This is the body between the two sliding halves of a line robot's gripper. Zero is the centre of its underside: x along the line, y across, z up.

- Below: a 62 mm flange with a 30 mm pilot, 2 mm high, and four M5 screws on a 48 mm circle.
- Two 10 mm guide rods along y, at x = ±36, z = 21, fixed here.
- At z = 21 an opening screw (x = −11) and a motor shaft (x = 11) carry meshing gears, 24 mm over the tips and 13.8 mm long, with set screws at y = −3.4 to be reached from above.
- The screw runs in flanged bushes, 12 mm outside, 6 long, flange 1.
- The motor stands on y = 14: pilot 10 mm, M3 screws 8.5 mm either side along x.
- A 6 mm cover closes the gears at y = −8, held by four M3 screws at x = ±27, z = 12 and 30. The halves shut against y = ±14.
- A steel disc, 8 x 1.5 mm, sits flush at x = −24, z = 13, y = 14.

800 N hang from the flange, and the line pulls along x with 200 N, 164 mm up. Rain. 15 a year.

Pull and height make 200 N × 0.164 m = 33 N m at the foot. Across screws 34 mm apart that is about 480 N each, and the hanging load adds 200 N, so M5 threads through a 7 mm foot are enough.

On the foot stands a block 90 mm long, from y = −8 to 14 and up to z = 36. It is 6061, milled from above and below. Gear pocket, rod holes and shaft bores are all cut from the cover's side, so that rods and gears stay parallel.

The pocket is a 16 mm deep slot with 12.5 mm ends, 0.5 mm clear of the gears' tips. It leaves a 6 mm wall, just a bush's length, which also carries the motor. The two bush flanges take 2 mm and leave the gears 0.1 mm at each end.

M4 set screws from the top lock the rods. Two 4.5 mm holes over the gears let a key reach their set screws. A shallow 8.3 mm recess takes the disc.

The model, in FreeCAD:

```python
"""Head base."""

import math
import FreeCAD as App
import Part
from FreeCAD import Vector

PITCH = {3: 0.5, 4: 0.7, 5: 0.8, 6: 1, 8: 1.25}
CLEAR = {3: 3.4, 4: 4.5, 5: 5.5, 6: 6.6, 8: 9}
LEAD_IN = 0.5
PIN_D, BUSH_D, BUSH_L = 10, 12, 6
OPEN_MOTOR = dict(head=(22, 22), can=(22, 32), tail=(21, 8), pilot=10, circle=17, holes=2, m=3, shaft=(6, 20), socket=None)
FOOT_D, FOOT_T, FOOT_CIRCLE, FOOT_PILOT = 62, 7, 48, 30
BASE_X, BASE_Y, BASE_TOP, POCKET_Y = 45, 14, 36, 8
ROD_X, ROD_Z, OPEN_X, OPEN_TEETH = 36, 21, 11, 22  # screw at -OPEN_X, motor at +OPEN_X; module 1
COVER_SCREWS = [(x, z) for x in (-27, 27) for z in (12, 30)]
SWITCH_AT = (-24, 13)
TARGET_D = 8
TARGET_T = 1.5
KEY_HOLE_D, KEY_HOLES = 4.5, [(s * OPEN_X, -3.5) for s in (-1, 1)]  # for the key of the gears' set screws, plugged afterwards


def sin(degrees):
    return math.sin(math.radians(degrees))


def cos(degrees):
    return math.cos(math.radians(degrees))


def polar(r, degrees):
    return r * cos(degrees), r * sin(degrees)


Y, Z = Vector(0, 1, 0), Vector(0, 0, 1)


def block(x, y, z):
    return Part.makeBox(x[1] - x[0], y[1] - y[0], z[1] - z[0], Vector(x[0], y[0], z[0]))


def drilled(place, way, d, depth):
    """A hole that starts at place and runs along way."""
    return Part.makeCylinder(d / 2, depth, place, way)


def seat(place, way, d, depth):
    """A bore that fits, with its lead-in."""
    lead_in = Part.makeCone(d / 2 + LEAD_IN, d / 2, LEAD_IN, place, way)
    return drilled(place, way, d, depth).fuse(lead_in)


def tapped(place, way, m, depth):
    """A blind thread, with the tap drill's hole under it."""
    tap_drill = drilled(place, way, m - PITCH[m], depth + 2.5 * PITCH[m])
    return drilled(place, way, m, depth).fuse(tap_drill)


def counterbored(place, way, m, depth, head_depth):
    head = drilled(place, way, {3: 6, 4: 8, 6: 11}[m], head_depth)
    return drilled(place, way, CLEAR[m], depth).fuse(head)


def motor_holes(motor):
    return [polar(motor["circle"] / 2, 360 * k / motor["holes"] + 45 * (motor["holes"] == 4)) for k in range(motor["holes"])]


def circle_of(diameter, count, first=45):
    return [polar(diameter / 2, first + 360 * k / count) for k in range(count)]


def slot(x, y, z, r):
    """A slot's face across Y, with its round ends centred at -x and x."""
    a, b = Vector(-x, y, z - r), Vector(x, y, z - r)
    c, d = Vector(x, y, z + r), Vector(-x, y, z + r)
    return Part.Face(Part.Wire([
        Part.LineSegment(a, b).toShape(),
        Part.Arc(b, Vector(x + r, y, z), c).toShape(),
        Part.LineSegment(c, d).toShape(),
        Part.Arc(d, Vector(-x - r, y, z), a).toShape(),
    ]))


base = Part.makeCylinder(FOOT_D / 2, FOOT_T)
base = base.fuse(block((-BASE_X, BASE_X), (-POCKET_Y, BASE_Y), (FOOT_T, BASE_TOP))).removeSplitter()

cuts = [slot(OPEN_X, -POCKET_Y, ROD_Z, (OPEN_TEETH + 3) / 2).extrude(Y * (2 * POCKET_Y))]
cuts.append(drilled(Vector(-OPEN_X, POCKET_Y, ROD_Z), Y, BUSH_D, BUSH_L))
cuts.append(drilled(Vector(OPEN_X, POCKET_Y, ROD_Z), Y, OPEN_MOTOR["pilot"] + 0.1, BUSH_L))
for x, _ in motor_holes(OPEN_MOTOR):
    cuts.append(counterbored(Vector(OPEN_X + x, POCKET_Y, ROD_Z), Y, 3, BUSH_L, 3.2))
for s in (-1, 1):
    cuts.append(seat(Vector(s * ROD_X, -POCKET_Y, ROD_Z), Y, PIN_D, POCKET_Y + BASE_Y))
for x, z in COVER_SCREWS:
    cuts.append(tapped(Vector(x, -POCKET_Y, z), Y, 3, 7))
for s in (-1, 1):
    cuts.append(drilled(Vector(s * ROD_X, 3, BASE_TOP), -Z, 4, BASE_TOP - ROD_Z))  # M4, locks the rod
for x, y in KEY_HOLES:
    cuts.append(drilled(Vector(x, y, BASE_TOP), -Z, KEY_HOLE_D, 5))
cuts.append(drilled(Vector(SWITCH_AT[0], BASE_Y, SWITCH_AT[1]), -Y, TARGET_D + 0.3, TARGET_T))
cuts.append(seat(Vector(0, 0, 0), Z, FOOT_PILOT, 2.5))
for x, y in circle_of(FOOT_CIRCLE, 4):
    cuts.append(drilled(Vector(x, y, FOOT_T), -Z, 5, FOOT_T))  # M5

for tool in cuts:
    base = base.cut(tool)

result = base.removeSplitter()
Part.show(result)
```
